- Covers the cable loop on top of a welding robot's turning column, on the side where the upper arm passes. Yearly need: 800.
- Datum: the column's axis on its flat top; x forward, y toward the arm, z up.
- The main bundle loops over at x −55, y 5, with its centre 193 mm high. It leaves toward the arm at x −63, about 30 mm high, and is up to 32 mm thick.
- Fixing: two M8 threads at x −25 and x −101, both at y 98. A 3 mm cable bracket is clamped on top by the same screws.
- The tip of an M3 screw may come through that bracket at x −63, y 98.
- Ahead of x −6, the arm's rubber buffers sweep past with their ends at y 84. The arm itself passes at y 100, at least 20 mm above the top.
- Spatter and dust fall on it.

The buffers decide where the main panel stands. Its outer face is at y 80, which leaves them 4 mm. It is 3 mm DC01 sheet, laser-cut, folded and powder-coated.

Four walls folded from the top and rear edges reach 74 mm back from the outer face, to the middle of the loop. The top wall's inside is 215 mm above the column, which leaves 22 mm over the bundle's centre line. Each wall stops 1.5 mm short of its corners, so the folds don't collide and nothing needs welding.

A 50 × 47 mm window with rounded corners lets the bundle out toward the arm. The bottom edge folds outward into a 3 mm foot under the bracket, low enough for the arm to pass above. It has two 9 mm holes for the M8 screws and a 4 mm hole between them that clears the M3 tip.

CAD program (CadQuery, mm):

```python
"""Turret hood. X points forward, Y up and Z away from the arm; the origin is at x 0, y 80, z -392 from the brief's datum."""

import math
import cadquery as cq

HUMP_TOP = 392
HOOD_FACE = [(-113, HUMP_TOP + 6), (6, HUMP_TOP + 6), (6, 604), (-55, 604), (-96, 580), (-113, 539)]
t = 3


def lip(a, b, length, corner, gap=0, down=False):
    """A square flange with its bend, on the edge a to b, which has the metal on its left; the inner radius is one thickness."""
    half = math.dist(a, b) / 2 - gap
    s = math.sqrt(0.5)
    body = (
        cq.Workplane("YZ")
        .moveTo(0, 0)
        .threePointArc((2 * t * s, 2 * t * (1 - s)), (2 * t, 2 * t))
        .lineTo(2 * t, 2 * t + length)
        .lineTo(t, 2 * t + length)
        .lineTo(t, 2 * t)
        .threePointArc((t * s, 2 * t - t * s), (0, t))
        .close()
        .extrude(half, both=True)
        .edges("|Y")
        .fillet(corner)
    )
    if down:
        body = body.mirror("XY").translate((0, 0, t))
    angle = math.degrees(math.atan2(a[1] - b[1], a[0] - b[0]))
    middle = ((a[0] + b[0]) / 2, (a[1] + b[1]) / 2, 0)
    return body.rotate((0, 0, 0), (0, 0, 1), angle).translate(middle)


# Face panel with its window
window = (
    cq.Workplane("XY", origin=(-63, 426.5, 0))
    .rect(50, 47)
    .extrude(t)
    .edges("|Z")
    .fillet(8)
)
hood = cq.Workplane("XY").polyline(HOOD_FACE).close().extrude(t).cut(window)

# Mounting lip, with its holes
mount = lip((-112, HUMP_TOP + 6), (-14, HUMP_TOP + 6), 26, 4, down=True)
holes = (
    cq.Workplane("XZ", origin=(-63, HUMP_TOP + 6, -t - 15))
    .pushPoints([(-38, 0), (38, 0)])
    .circle(9 / 2)
    .pushPoints([(0, 0)])
    .circle(4 / 2)
    .extrude(10)
)
hood = hood.union(mount.cut(holes))

# Walls, each stopping short of the corners
for k in (2, 3, 4, 5):
    hood = hood.union(lip(HOOD_FACE[k], HOOD_FACE[(k + 1) % len(HOOD_FACE)], 68, 2, gap=1.5))

result = hood
```
